The left half of a model desert racer's visible roll cage. It carries the body's parts and takes the blows when the 4.6 kg truck rolls over. Sizes in mm: x behind the front axle, z above the floor, y left of centre.

- Side panel: inner face y = 84, from x = 124 to 288; screws at (130, 82), (134, 121), (274, 82), (282, 119). Its ends fold inward by 28 degrees in front and 21 behind.
- Cross bars end at (138, 136), y = 78, and at (190, 196) and (290, 196), y = 59.4.
- Light bar: (174, 203), y = 59. Mirror: (189, 187), y = 70. Lamp: (145, 144.5), y = 82.
- Cockpit: underside z = 138.7, screws at x = 162 and 276, y = 71.
- Sway bar journal, 7.1 thick: (320, 152), y = 63 to 73.
- Rear hinge bush, 4.5 thick: (374, 166), y = 45.8 to 50.1.
- All screws M3. No welding. 5,000 a year.

Twenty-seven bars meet here. Without welding, one moulding is the way to join them, and it brings all screw lugs with it. I use unfilled nylon, which bends in a roll where a glass-filled grade would sooner crack.

The main bars are 5.4 mm thick and the braces 4.6 mm. With its middle at y = 81, a main bar stays inside the panel's face at 84. The frame folds near x = 125 and 287 to follow the panel, and leans inward above z = 136 to reach the roof's narrower cross bars. Diagonals split the door into triangles. The tail's braces leave fields of four to six sides, which rely on their stiff moulded corners.

The mould parts along the middle of the bars, so round sections have no undercut. Lugs point sideways, in the direction of opening; only the two upright holes for the cockpit's screws need side cores.

Holes are 2.4 mm where a screw forms its own thread and 3.2 mm where it passes through. At the three cross bars the heads are countersunk, because the panel covers the lowest one. The sway bar and hinge holes leave 0.2 mm for turning.

The part in CadQuery (millimetres):

```python
"""Left cage side. y runs to the right here, so the brief's y values are negative in the solid."""

from math import radians, tan
import cadquery as cq

DRAFT, CLEAR, PILOT = 1, 3.2, 2.4  # holes that M3 screws pass, and that they form their thread in
RUN = 0.2
BUSH_D = 4.5
SKIN = 1
PANEL_Y = 85
FOLDS = (28, 21)
TUBE_D, CAGE_Y, CAGE_FOLDS, CAGE_LEAN, BELT_Z, JOINT_FACE = 5.4, 81, (125, 287.3), 0.31, 136, 2.9
CAGE_JOINTS = [(138, BELT_Z), (190, 196), (290, 196)]
PANEL_SCREWS = [(130, 82), (134, 121), (274, 82), (282, 119)]
COCKPIT_SCREWS, COCKPIT_Z = [(162, 71), (276, 71)], 139.7  # x and y
HINGE = (374, 166)
HINGE_Y = 45.8
BAR_AT, BAR_HALF, MIRROR_AT, MIRROR_Y, POD_AT, POD_Y = (174, 203), 59, (189, 187), 70, (145, 144.5), 83.5
SWAY_PIVOT = (320, 152)
HUB_Y = (63, 73)


def boss(a, b, d):
    """A round boss that narrows by the draft."""
    way = b - a
    return cq.Solid.makeCone(d / 2, d / 2 - tan(radians(DRAFT)) * way.Length, way.Length, a, way)


def turned(profile, plane):
    """Revolves a profile of (radius, height)."""
    return cq.Workplane(plane).polyline(profile).close().revolve(360, (0, 0), (0, 1))


def countersink(point, d=3):
    """Seat and clearance hole of an ISO 10642 head."""
    profile = [(0, -1), (1.12 * d, -1), (1.12 * d, 0), (d / 2 + 0.1, 0.62 * d - 0.1), (d / 2 + 0.1, 4), (0, 4)]
    return turned(profile, cq.Plane(point, (1, 0, 0), (0, 0, 1)))


def bars(*runs, d=TUBE_D, beads=True):
    """Round bars through runs of points, with a bead at every corner."""
    shapes = []
    if beads:
        for corner in sorted({point.toTuple() for run in runs for point in run}):
            center = cq.Vector(*corner)
            bead = cq.Solid.makeSphere(d / 2 + 0.2, center, angleDegrees1=-90)
            shapes.append(bead.rotate(center, center + cq.Vector(1, 2, 3), 40))
    for run in runs:
        for a, b in zip(run, run[1:]):
            shapes.append(cq.Solid.makeCylinder(d / 2, (b - a).Length, a, b - a))
    return cq.Workplane().newObject(shapes)


def cage_y(x, z):
    """The cage's side leans in toward nose, tail and roof."""
    return CAGE_Y - max(0, tan(radians(FOLDS[0])) * (CAGE_FOLDS[0] - x), tan(radians(FOLDS[1])) * (x - CAGE_FOLDS[1]), CAGE_LEAN * (z - BELT_Z))


def node(x, z, y=None):
    return cq.Vector(x, -(cage_y(x, z) if y is None else y), z)


def run(*points):
    return [node(*point) for point in points]


(front, rear), (cowl, brow, hoop), door, sill, tail = CAGE_FOLDS, CAGE_JOINTS, (181, BELT_Z), PANEL_SCREWS[0][1], (365, 147)
lugs = [(point, CAGE_Y - 2.8, PANEL_Y - SKIN, 6.4, PILOT) for point in PANEL_SCREWS]
lugs += [(point, cage_y(*point) - 3, cage_y(*point) + JOINT_FACE, 7.6, CLEAR) for point in CAGE_JOINTS]
lugs += [
    (BAR_AT, BAR_HALF, BAR_HALF + 9, 8, CLEAR),
    (MIRROR_AT, MIRROR_Y - 9, MIRROR_Y, 6.8, CLEAR),
    (POD_AT, POD_Y - 9, POD_Y - 1.5, 6.6, PILOT),
    (SWAY_PIVOT, *HUB_Y, 11, 7.1 + RUN),
    (HINGE, HINGE_Y + 0.15, HINGE_Y + 4.15, 9, BUSH_D + RUN),
]

part = bars(
    run((60, 127), (front, 127), cowl, door, (rear, BELT_Z), (rear, sill), (front, sill), (76, sill)),
    run(cowl, brow, (240, 200), hoop, (330.5, 189.5), (355, 179), HINGE),
    run((rear, BELT_Z), hoop),
    run((rear, 100), (347, 112), tail, HINGE),
).combine()
part = part.union(
    bars(
        run((76, sill), (60, 127)),
        run(door, brow),
        run((rear, BELT_Z), tail),
        run(cowl, (front, sill), door, (rear, sill)),
        run(BAR_AT, (BAR_AT[0], 177.5)),
        run((SWAY_PIVOT[0], 140.5), SWAY_PIVOT, (355, 179)),
        run(PANEL_SCREWS[3], (rear, PANEL_SCREWS[3][1])),
        d=TUBE_D - 0.8,
        beads=False,
    )
)

for point, inner, outer, d, _ in lugs:
    for y in (inner, outer):
        part = part.union(boss(node(*point), node(*point, y), d))

low, high = BELT_Z - 2.4, COCKPIT_Z - SKIN + 0.05
block = cq.Sketch().rect(high - low, 6.4).vertices().fillet(1)
for x, y in COCKPIT_SCREWS:
    part = part.union(
        cq.Workplane("ZX", origin=(x, -CAGE_Y, (low + high) / 2))
        .placeSketch(block)
        .extrude(CAGE_Y - y + 3.5, taper=0.6)
    )
    part = part.cut(
        cq.Workplane(origin=(x, -y, BELT_Z - 5)).circle(PILOT / 2).extrude(COCKPIT_Z - BELT_Z + 5)
    )

for point, inner, outer, d, bore in lugs:
    r = min(d, 7.8) / 2 + 0.15  # with a flat seat at both ends
    seats = [(0, inner - 5), (r, inner - 5), (r, inner), (bore / 2, inner), (bore / 2, outer), (r, outer), (r, outer + 5), (0, outer + 5)]
    part = part.cut(turned(seats, cq.Plane(node(*point, 0), (-1, 0, 0), (0, 0, 1))))

for point in CAGE_JOINTS:
    part = part.cut(countersink(node(*point, cage_y(*point) + JOINT_FACE)))

result = part
```
